The child's pad lies on this surface, which is wiped wet every day and must have no joint or hole in view. It is part of a changing top that lifts off a chest. All depths run back from its front edge.

- Below it: a front leaf, 19 mm thick, from 0 to 98 mm and a rear leaf from 630 to 697 mm, both 840 mm wide and glued to it. Between them it lies on the chest's top, from 99 to 629 mm, which must not be scratched.
- Above it: two barriers, 22 mm thick, centred 407 mm either side of the middle. Screws of 4 mm rise into them through the leaves, 24, 49, 74 and 654 mm back. Between the leaves the barriers need holding too.
- Behind it: a rear barrier, with its face 697 mm back.
- In front of it: an edge band, 1 mm thick and 22 mm high, glued over its front edge and the front leaf's.
- Load: 445 N at the middle, over the chest; 200 N at the middle of the front edge, ahead of the chest.
- 2,000 a year.

Because the chest's top lies under its middle, this board needn't carry the 445 N in bending. The 200 N at the front edge goes through the front leaf to the barriers, 814 mm apart: 200 x 814 / 4 = 40,700 N mm on 98 x 19² / 6 = 5,900 mm³ is 7 MPa, about a third of what MDF bears, even without this board's help. It only has to give one unbroken face. So it is thin: 3 mm MDF, 840 x 697 mm, sawn, bored and lacquered white. It bridges the 1 mm gaps beside the leaves.

Every hole is on the barriers' centrelines, so the barriers cover them all. Eight plain holes of 4.5 mm let the leaves' screws through.

Between the leaves, three 3 x 20 screws a side hold the barriers from below, 199, 359 and 519 mm back. Their countersinks put the heads 0.5 mm under the surface, so they can't scratch the chest. That leaves about 1 mm of board over each head, enough to locate the barrier; the screws through the thicker leaves carry the real load.

CAD program (OpenSCAD, mm):

```openscad
// Changing board, drawn underside up, with its origin in the middle of the underside.
//
// The _Y, _FRONT, _REAR and _MID values run back from the chest's front, 99 mm behind the board's front edge.

$fn = 96;

THICK = 22; // barriers
TRAY_W = 840;
TRAY_D = 720;
LEAF_D = 100;
BARRIER_INSET = 2;
DECK_T = 3; // one thin board is the whole changing surface; the edge band covers its glue line with the front leaf
BAND_T = 1;
LONG = [4, 50];
SMALL = [3, 20];
SCREW_PLAY = 0.5;
HEAD_SUNK = 0.5;
FRONT_LEAF_Y = [-75, -50, -25];
DECK_SCREW_Y = [100, 260, 420];
REAR_LEAF_Y = 555;
LEFT = -1;
RIGHT = 1;
HANDS = [LEFT, RIGHT];
TRAY_REAR = TRAY_D - LEAF_D;
BARRIER_X = TRAY_W / 2 - BARRIER_INSET - THICK / 2;
DECK_FRONT = BAND_T - LEAF_D;
DECK_REAR = TRAY_REAR - THICK;
DECK_MID = (DECK_FRONT + DECK_REAR) / 2;
eps = 0.01;

// the board lies face down, so its y runs from rear to front
DECK_SCREWS = [for (h = HANDS, y = DECK_SCREW_Y) [h * BARRIER_X, DECK_MID - y]];
LEAF_SCREWS = [for (h = HANDS, y = concat(FRONT_LEAF_Y, REAR_LEAF_Y)) [h * BARRIER_X, DECK_MID - y]];

module screw_hole(d) {
    translate([0, 0, -DECK_T - eps])
        cylinder(h = DECK_T + 2 * eps, d = d);
}

// 90 degree countersink, r is its radius at the underside
module countersink(r) {
    translate([0, 0, -r])
        cylinder(h = r + eps, r1 = 0, r2 = r + eps);
}

module deck() {
    difference() {
        translate([-TRAY_W / 2, -(DECK_REAR - DECK_FRONT) / 2, -DECK_T])
            cube([TRAY_W, DECK_REAR - DECK_FRONT, DECK_T]);

        for (p = LEAF_SCREWS)
            translate(p)
                screw_hole(LONG[0] + SCREW_PLAY);

        for (p = DECK_SCREWS)
            translate(p) {
                screw_hole(SMALL[0] + SCREW_PLAY);
                countersink(SMALL[0] + HEAD_SUNK); // sunk, to spare the chest's top
            }
    }
}

deck();
```
